The root end of a robot's hollow steel beam must be closed against dust and oil mist. An air tank hangs on the same end.

- Beam: 280 x 160 mm outside, corners of 9 mm radius, 6 mm wall.
- Inside the end sits a welded diaphragm, 12 mm thick, with a round-ended window of 170 x 80 mm in its middle and four M8 threads at ±112 mm across and ±45 mm in height from the beam's centre.
- The tank's saddle, 250 x 130 x 4 mm, has the same four holes and goes on outside.
- The tank weighs 8.4 kg, with its centre 155 mm out.
- The tank's M8 screws are 20 mm long.
- The cover must come off for inspection.

The tank's screws already pass through this end, so the cover can be held between saddle and diaphragm without any screws of its own. That makes it a flat plate with four 9 mm holes, laser cut from S235.

It has the beam's full outline, 280 x 160 mm with 9 mm corners, and so covers the tube's cut edge as well as its opening.

The tank's moment is only 8.4 x 9.81 x 0.155 = 13 N m, and the diaphragm behind takes it. So 3 mm is enough. With the 4 mm saddle it leaves 13 mm of each 20 mm screw, which fills the diaphragm's 12 mm of thread.

The model, in CadQuery:

```python
"""Beam cap."""

import cadquery as cq


def both(size):
    return -size / 2, size / 2


BEAM_W = 280
BEAM_H = 160
BEAM_R = 9
CAP_T = 3
CAP_HOLES = [(y, z) for y in both(224) for z in both(90)]
CAP_CLEARANCE = 9  # M8


def make_beam_cap():
    return (
        cq.Workplane("XY")
        .rect(BEAM_W, BEAM_H)
        .extrude(CAP_T)
        .edges("|Z")
        .fillet(BEAM_R)
        .faces(">Z")
        .workplane(origin=(0, 0, CAP_T))
        .pushPoints(CAP_HOLES)
        .hole(CAP_CLEARANCE)
    )


result = make_beam_cap()
```
